- Pushes one V jaw against a pipe with 4 kN. A screw moves it 69 mm outward from shut.
- Datum, arm shut: pipe axis (x outward, y up) and the screw's plane, z along the pipe.
- Jaw: back face at x 18.8, y ±36, 30 mm wide; M5 threads at y ±10.
- Screw: 12 mm, at y 71. Its bronze nut, 18 mm across, fills x 5 to 29 and must not turn.
- Guide: a straight lane, y 92 to 118, z -13 to 0, x -99 to 99; its floor ends at x -6 and is open beyond. An opposed arm uses z 0 to 13. Below y 84 both sides are free.
- End plates: inner faces at x ±99, lower edge at y 61.
- Sliding is on two bonded bronze shoes, 20 x 12.5 x 3.5 mm, placed where the load needs them.
- The arm must not jam when greased or dry.
- 240 a year.

Pipe and screw pull 71 mm apart, so the arm tips as it clamps. A long bar in the lane resists that. With 69 mm of travel it can be 127 mm long, which puts the shoes 100 mm apart: one under the tail, one over the head, where the tipping presses. The shoes rub at y 92 and 118, on average 105 mm above the pipe's axis, so the pipe's push would lock the arm only at a friction of 100 / (2 x 105) = 0.48, still above dry bronze at about 0.35.

The leg is 25.9 mm thick and 17.2 mm deep behind the jaw. Each shoe takes 4,000 x 71 / 100 = 2,840 N. That bends the bar hardest where it leaves the head: 2,840 x 85 = 241 N m, or 173 MPa on 12.9 x 25.5 mm. 7075-T6 leaves reserve for the corners, which are rounded.

Round the nut the arm widens to 34 mm, keeping 8 mm of metal each side of the bore; an M4 set screw stops the nut. Below y 58 the leg steps out to x 36, so that it passes under the end plate when open. It is milled from plate from both sides, with the nut's seat bored from the end.

CAD program (FreeCAD, mm):

```python
"""Clamp arm."""

import math

import FreeCAD as App
import Part
from FreeCAD import Vector

PX = Vector(1, 0, 0)
PZ = Vector(0, 0, 1)
NZ = Vector(0, 0, -1)
CLEARANCE = {2.5: 2.9, 3: 3.4, 4: 4.5, 5: 5.5, 6: 6.6}
COUNTERBORE = {2.5: 5, 3: 6.5, 4: 8, 5: 9.5, 6: 11}
LEAD_IN = 0.4
FILLER = 0.05  # at each end of a shoe, in its notch: the gap for glue
CLAMP_HALF = 99
LANE = 13
WAY_PLAY = 0.05
FRAME_LOW = 84
WAY_LOW = 92
WAY_HIGH = 118
SPINDLE_Y = 71
SPINDLE_D = 12
END_PLATE_LOW = SPINDLE_Y - 10
ARM_HEAD, ARM_SEAT, ARM_OUTER, ARM_TOE, NUT_BLOCK = 29, 18.8, 36, 28, 34  # X; the block's thickness
SHOE_LENGTH, SHOE_THICK, SHOE_ROUND, SHOE_PROUD = 20, 3.5, 2.5, 0.2
SHOES = [(14 - CLAMP_HALF, WAY_LOW + WAY_PLAY, 0), (ARM_HEAD - 14, WAY_HIGH - WAY_PLAY, 180)]  # X, Y, turn
CLAMP_NUT_D = 18
CLAMP_NUT_LENGTH = 24
CLAMP_NUT_X = ARM_HEAD - CLAMP_NUT_LENGTH / 2
JAW_HALF = 36
JAW_SCREWS, JAW_SCREW_SEAT = (10, -10), ARM_SEAT + 9.5  # Y; X


def drilled(points, way, d, depth):
    return [Part.makeCylinder(d / 2, depth, Vector(*p), way * -1) for p in points]


def coned(points, way, d, mouth):
    return [Part.makeCone(mouth / 2, d / 2, (mouth - d) / 2, Vector(*p), way * -1) for p in points]


def reamed(points, way, d, depth):
    """A seat with a lead-in."""
    return drilled(points, way, d, depth) + coned(points, way, d, d + 2 * LEAD_IN)


def tapped(points, way, d, depth):
    return drilled(points, way, d, depth)


def counterbored(points, way, d, depth, sunk):
    return drilled(points, way, CLEARANCE[d], depth) + drilled(points, way, COUNTERBORE[d], sunk)


def block(xs, ys, zs):
    return Part.makeBox(xs[1] - xs[0], ys[1] - ys[0], zs[1] - zs[0], Vector(xs[0], ys[0], zs[0]))


def outline(points, z):
    """A closed outline; a third number rounds that corner."""
    corners = [Vector(p[0], p[1], z) for p in points]
    bends = []
    for i, point in enumerate(points):
        corner = corners[i]
        if len(point) < 3:
            bends.append((corner,))
            continue
        radius = point[2]
        back = (corners[i - 1] - corner).normalize()
        ahead = (corners[(i + 1) % len(corners)] - corner).normalize()
        angle = back.getAngle(ahead) / 2
        reach = radius / math.tan(angle)
        middle = (back + ahead).normalize() * (radius / math.sin(angle) - radius)
        bends.append((corner + back * reach, corner + middle, corner + ahead * reach))
    edges = []
    for i, bend in enumerate(bends):
        edges.append(Part.LineSegment(bends[i - 1][-1], bend[0]).toShape())
        if len(bend) == 3:
            edges.append(Part.Arc(*bend).toShape())
    return Part.Face(Part.Wire(edges))


def shoe_outline(play=0):
    half = SHOE_LENGTH / 2 + play
    return [(-half, 0), (half, 0), (half, SHOE_THICK, SHOE_ROUND), (-half, SHOE_THICK, SHOE_ROUND)]


def shoe_places():
    return [App.Placement(Vector(x, y, -LANE / 2), App.Rotation(PZ, turn)) for x, y, turn in SHOES]


low, high, tail, shoulder = WAY_LOW + WAY_PLAY + SHOE_PROUD, WAY_HIGH - WAY_PLAY - SHOE_PROUD, 1 - CLAMP_HALF, FRAME_LOW - 0.5
half, waist = LANE - WAY_PLAY, END_PLATE_LOW - 3
leg = [(0, shoulder), (0, waist - 6, 5), (ARM_SEAT, JAW_HALF + 6, 8), (ARM_SEAT, -JAW_HALF, 1), (ARM_TOE, -JAW_HALF, 5), (ARM_OUTER, -18, 20),
       (ARM_OUTER, waist - 10, 10), (ARM_HEAD, waist, 5.5), (ARM_HEAD, shoulder)]
bar = [(ARM_HEAD, shoulder), (ARM_HEAD, high, 1), (tail, high, 1), (tail, low, 1), (0, low, 7), (0, shoulder)]

arm = outline(leg, -half).extrude(PZ * (2 * half))
arm = arm.fuse(block((0, ARM_HEAD), (waist + 2.5, shoulder), (-NUT_BLOCK / 2, NUT_BLOCK / 2)))
arm = arm.fuse(outline(bar, -half).extrude(PZ * (half - WAY_PLAY))).removeSplitter()

cuts = []
for place in shoe_places():
    notch = outline(shoe_outline(FILLER), -LANE).extrude(PZ * (2 * LANE))
    cuts.append(notch.transformed(place.toMatrix()))
cuts += counterbored([(ARM_OUTER, y, 0) for y in JAW_SCREWS], PX, 5, ARM_OUTER, sunk=ARM_OUTER - JAW_SCREW_SEAT)
cuts += reamed([(ARM_HEAD, SPINDLE_Y, 0)], PX, CLAMP_NUT_D, ARM_HEAD - CLAMP_NUT_X + CLAMP_NUT_LENGTH / 2)
cuts += drilled([(ARM_HEAD, SPINDLE_Y, 0)], PX, SPINDLE_D + 1, ARM_HEAD)
cuts += tapped([(CLAMP_NUT_X, SPINDLE_Y, -NUT_BLOCK / 2)], NZ, 4, NUT_BLOCK / 2)
for tool in cuts:
    arm = arm.cut(tool)

result = arm.removeSplitter()
Part.show(result)
```
